- Carries and drives one grooved wheel of a robot that climbs stay cables.
- Datum: the wheel's middle plane; plus is toward the belt.
- Wheel hub: bore 16 mm, from -30 to +30, with a keyway for a 5 x 5 x 40 key.
- Two ball bearings 15 x 28 x 7, pressed on the shaft, with inner faces at -70 and +70. A loose sleeve fills the space from hub to bearing on the plus side.
- Toothed pulley: bore 14 mm, from +83 to +101, for a 5 x 5 x 14 key. A 6 mm sleeve parts it from the bearing.
- One-way damper: from -80 to -96. Its roller clutch, for a 10 mm shaft, runs directly on the steel.
- Loads: 700 N across the wheel, 600 N of belt pull, 12 N m peak torque; up to 5.2 N m at the damper.
- Rain and road salt. 80 a year.

Rollers on bare steel need a hard surface, and salt asks for stainless. 420 reaches only some 55 HRC, and a roller clutch needs at least 58, so I took 440C, with the clutch's journal hardened to 58 HRC or more. The shaft is turned, its keyways are milled, the clutch's journal is hardened, and that journal and the bearing seats are ground.

One 19 mm collar from -70 to -30 stops both the hub and the far bearing. Hub, sleeves, the other bearing and the pulley slide on from the plus end over falling diameters, 16, 15 and 14 mm, and one M5 screw in that end clamps the stack. The shaft stops at 100.5, half a millimetre inside the pulley, so the screw's washer bears on the pulley and not on the shaft.

At the hub's edge the wheel gives 350 N x 43.5 mm = 15 N m and the belt at most 8 more. On 16 mm that is 57 N/mm². The damper's 5.2 N m twists the 10 mm end with 26 N/mm². The bearing seats are 15.01 mm, for a light press. The clutch needs a journal of 10 h6, 9.991 to 10.000 mm, and it is drawn at 9.995. With the 0.02 mm of play that hub and pulley have, it would be 9.98 mm, at least 0.011 mm too small, and the rollers might slip.

The model, in CadQuery:

```python
"""Wheel shaft, of stainless steel 440C."""

import cadquery as cq

HUB_SEAT = 30
HUB_BORE = 16
GAUGE, SIDE_T = 70, 10
OUTSIDE = GAUGE + SIDE_T
BEARING_BORE = 15
BEARING_W = 7
SHOULDER_D = 19
JOURNAL = BEARING_BORE + 0.01
KEY = 5
KEY_DEPTH = 3
HUB_KEY = 40
PULLEY_KEY = 14
PULLEY_FROM, PULLEY_W, PULLEY_BORE = 83, 18, 14
DAMPER_SHAFT = 10
CLUTCH_JOURNAL = DAMPER_SHAFT - 0.005  # h6, hardened to 58 HRC or more and ground
PITCH = {3: 0.5, 4: 0.7, 5: 0.8, 6: 1, 8: 1.25}


def turned(*corners):
    """A half section (radius, z), ready to revolve about Z."""
    return cq.Workplane("XZ").polyline(corners).close()


def tap(body, size, depth):
    """Blind threads, drilled three pitches deeper."""
    body = body.faces(">Z").workplane().hole(size, depth)
    return body.faces(">Z").workplane().hole(size - PITCH[size], depth + 3 * PITCH[size])


SHAFT_ENDS = (-OUTSIDE - 14, PULLEY_FROM + PULLEY_W - 0.5)
SHAFT_STEPS = [(CLUTCH_JOURNAL, -GAUGE - BEARING_W), (JOURNAL, -GAUGE), (SHOULDER_D, -HUB_SEAT), (HUB_BORE - 0.02, GAUGE - 1),
               (JOURNAL, GAUGE + BEARING_W - 0.5), (PULLEY_BORE - 0.02, SHAFT_ENDS[1])]  # diameter, and where it ends
KEYS = [(HUB_BORE, 0, HUB_KEY), (PULLEY_BORE, PULLEY_FROM + PULLEY_W / 2 - 2, PULLEY_KEY)]  # seat, middle, length

radii, ends = [0, *[d / 2 for d, _ in SHAFT_STEPS], 0], [SHAFT_ENDS[0], *[end for _, end in SHAFT_STEPS]]
corners = []
for before, after, z in zip(radii, radii[1:], ends):
    small, large = sorted((before, after))
    shoulder = [(small, z), *[(large - 0.4, z)] * (large - small > 1), (large, z + (0.4 if after > before else -0.4))]
    corners += shoulder if after > before else shoulder[::-1]

shaft = turned(*corners).revolve(360, (0, 0, 0), (0, 1, 0))
shaft = tap(shaft, 5, 12)
for seat, middle, length in KEYS:
    keyway = (
        cq.Workplane("YZ", origin=(seat / 2 - KEY_DEPTH, 0, middle))
        .slot2D(length, KEY, 90)
        .extrude(KEY)
    )
    shaft = shaft.cut(keyway)

result = shaft
```
